We need a hinged cover for a printed signal code on a pocket instrument. The code goes on its underside, in a space of at least 10 x 15 mm, and must not rub on the roof below.

Measure from the hinge axis. The flat roof lies 1.9 mm below it. A pin with a 1.3 mm shank runs through two roof knuckles whose inner faces are 18.4 mm apart. Shut, the cover is held by a springy tongue in a roof opening. The tongue's outer face is 15.4 mm from the axis, its lower edge 2.4 mm below the roof, and its free end on the centreline. A lens ring of 10.3 mm radius, centred 30.4 mm from the axis, comes level with the cover.

Behind the hinge the roof ends in an arc of 21.2 mm radius, centred 22.6 mm from the axis. The cover must open past 180 degrees, rest there and take 15 N at its edge. Quantity: 200,000 a year.

The cover needs a hinge, a hook and a recess in one piece, so I mould it in ABS.

The panel is 23.5 mm wide and reaches 23.4 mm from the axis. A curved bite of 11.3 mm radius in its free end clears the lens ring. The recess is 1.5 mm deep, so print inside it stays off the roof.

An 18 mm barrel fits between the knuckles with 0.2 mm at each side. Its 1.4 mm hole is closed only for 4 mm at each end. The middle is open underneath, so the mould's core forms it and the side cores stay short.

The hook's barb reaches 0.5 mm under the tongue, with a ramp each way so that it snaps in and out.

Open, the panel rests on the roof about 3.6 mm behind the axis. A 15 N push then loads the pin with 15 x 19.8 / 3.6 = 83 N. Over two 4 mm bearings that is about 8 MPa.

The part in CadQuery (millimetres):

```python
"""Flap. Origin on its hinge. Shut, it lies on the roof; open, on the roof's two corners beside the arc behind the hinge."""

import cadquery as cq

WALL = 1.5
PLAY = 0.2
HUMP_NEAR = -46
HUMP_H = 18.2
SCOOP_Y, SCOOP_R = -53.5, 11.3  # clears the lens ring
FLAP_HOLE_D = 1.4
FLAP_Y = -22.6
FLAP_R = 1.7
FLAP_W = 23.5
FLAP_BEVEL = 2.3
BARREL_W = 18
BARREL_HOLE_L = 4
FLAP_Z, FLAP_ROOT = HUMP_H + PLAY + FLAP_R, FLAP_R + 0.3
CATCH_Y = -38
CATCH_H = 2.4
HOOK_W, HOOK_T, BARB = 2.4, 1.3, 0.5  # the flap's hook

under, near, root = HUMP_H - FLAP_Z, HUMP_NEAR - FLAP_Y, -FLAP_ROOT
part = (
    cq.Workplane("XZ", origin=(0, root, 0))
    .polyline([(-FLAP_W / 2, under), (FLAP_W / 2, under), (FLAP_W / 2, 0), (FLAP_W / 2 - FLAP_BEVEL, FLAP_R),
               (FLAP_BEVEL - FLAP_W / 2, FLAP_R), (-FLAP_W / 2, 0)])
    .close()
    .extrude(root - near)
)
scoop = cq.Workplane("XY", origin=(0, SCOOP_Y - FLAP_Y, 0)).circle(SCOOP_R).extrude(2 * FLAP_R, both=True)
part = part.cut(scoop).edges("|Z").edges("<Y").fillet(0.5)

# Recess for the signal code
recess = (
    cq.Workplane("XY", origin=(0, (root + near) / 2, under))
    .rect(FLAP_W - 2 * FLAP_BEVEL, root - near - 2 * WALL)
    .extrude(WALL)
    .edges("|Z")
    .fillet(1)
)
scoop_wall = cq.Workplane("XY", origin=(0, SCOOP_Y - FLAP_Y, under)).circle(SCOOP_R + WALL).extrude(WALL)
part = part.cut(recess.cut(scoop_wall))

barrel = (
    cq.Workplane("YZ")
    .circle(FLAP_R)
    .extrude(BARREL_W / 2, both=True)
    .union(cq.Workplane("YZ").center(root / 2, 0).rect(-root, 1.5 * FLAP_R).extrude(BARREL_W / 2, both=True))
)
part = part.union(barrel)

# The pin's hole lies open underneath between the barrel's ends
part = part.cut(cq.Workplane("YZ").circle(FLAP_HOLE_D / 2).extrude(BARREL_W / 2, both=True))
part = part.cut(
    cq.Workplane("XY").box(BARREL_W - 2 * BARREL_HOLE_L, 2 * FLAP_ROOT, FLAP_R, centered=(True, True, False))
    .translate((0, 0, -FLAP_R))
)

# Hook: its barb has a ramp each way, and lies under the catch's edge
hook = (
    cq.Workplane("YZ", origin=(0, CATCH_Y - FLAP_Y, under - CATCH_H))
    .polyline([(-0.1, 0.1), (-0.1, CATCH_H), (BARB, CATCH_H), (BARB, CATCH_H + WALL), (-HOOK_T, CATCH_H + WALL),
               (-HOOK_T, -1.5), (-0.2, -1.5), (BARB, -BARB)])
    .close()
    .extrude(HOOK_W / 2, both=True)
)

result = part.union(hook)
```
